- Datum: the motor's axis, on the outer face of the gear cover. +x points away from the wheel, +y towards the floor.
- The part shuts in a motor encoder, 36 mm across and 7 mm high. Its screw heads reach 10 mm.
- A 70 mm tyre turns beside it, about a parallel axis at x = -56.8. It picks up grit, which should be knocked off before it packs against the cap.
- The cover has M3 threads at (9.7, 20.8) and (-18.1, -14.2).
- A 2 mm lead leaves towards -y, close to the cover.
- Room: 22 mm towards +x, 27 mm towards +y and -y, and 20 mm high.
- Wet, dusty floors; no load beyond the grit. We need 1,200 a year.

Grit and splashes call for a closed metal cup. It is milled from 6061-T6 flat bar, which needs no casting die.

The bore is 37 mm, giving the encoder 0.5 mm all round. The cap is 15 mm high with a 1.5 mm roof, so 3.5 mm stays free over the screw heads. The round wall is 1.5 mm thick as well.

Towards the wheel, the cup grows a nose cut to a 36.5 mm radius about the tyre's axis. It follows the tread at 1.5 mm, and its two edges scrape off grit. The nose is 1.8 mm thick at its thinnest.

Two 3.4 mm holes run the full height over the cover's threads, one of them in a lobe blended into the wall. A notch 3 wide and 5 high lets the lead out. The plain rim takes liquid gasket, which also fills the notch round the lead.

The model, in CadQuery:

```python
"""Encoder cap."""

import math
import cadquery as cq

WHEEL_D = 70
MODULE = 0.8
PINION_TEETH = 17
GEAR_TEETH = 54
LAY_X = MODULE * (PINION_TEETH + GEAR_TEETH) / 2
MOTOR_X = 2 * LAY_X
BRAKE_D = 36
END_CAP_BORE, END_CAP_WALL, END_CAP_LOBE, SCRAPE_GAP, END_CAP_NOTCH = BRAKE_D + 1, 1.5, 8, 1.5, (3, 5)
END_CAP_PITCH, END_CAP_ANGLES = 46, (65, -142)
END_CAP_HEIGHT = 15
FREE = {3: 3.4}  # clearance holes, ISO 273


def ring_of(pitch, angles):
    return [(pitch / 2 * math.cos(math.radians(a)), pitch / 2 * math.sin(math.radians(a))) for a in angles]


END_CAP_HOLES = ring_of(END_CAP_PITCH, END_CAP_ANGLES)


def end_cap_blank(height):
    """About the motor's axis. Its nose follows the tyre, and its two edges scrape off grit that stands more than SCRAPE_GAP proud of the tread."""
    radius, lobe = END_CAP_BORE / 2 + END_CAP_WALL, END_CAP_HOLES[0]

    def in_lobe_corner(edge):
        c = edge.Center()
        return math.hypot(c.x - lobe[0], c.y - lobe[1]) < END_CAP_LOBE / 2 + 0.01 and math.hypot(c.x, c.y) < radius + 0.01

    wheel = cq.Workplane("XY").center(-MOTOR_X, 0).circle(WHEEL_D / 2 + SCRAPE_GAP).extrude(height)
    return (
        cq.Workplane("XY")
        .moveTo(-LAY_X, -radius)
        .lineTo(0, -radius)
        .threePointArc((radius, 0), (0, radius))
        .lineTo(-LAY_X, radius)
        .close()
        .extrude(height)
        .union(cq.Workplane("XY").center(*lobe).circle(END_CAP_LOBE / 2).extrude(height))
        .edges("|Z")
        .filter(in_lobe_corner)
        .fillet(6)
        .cut(wheel)
    )


def end_cap(height):
    """Shuts a brake or an encoder in. Its rim is laid on the cover with liquid gasket, which also fills the notch round the lead."""
    bore = cq.Workplane("XY").circle(END_CAP_BORE / 2).extrude(height - END_CAP_WALL)
    notch = cq.Workplane("XY").center(0, -END_CAP_BORE / 2).rect(END_CAP_NOTCH[0], END_CAP_BORE / 2).extrude(END_CAP_NOTCH[1])
    holes = cq.Workplane("XY").pushPoints(END_CAP_HOLES).circle(FREE[3] / 2).extrude(height)
    return end_cap_blank(height).cut(bore).cut(notch).cut(holes)


result = end_cap(END_CAP_HEIGHT)
```
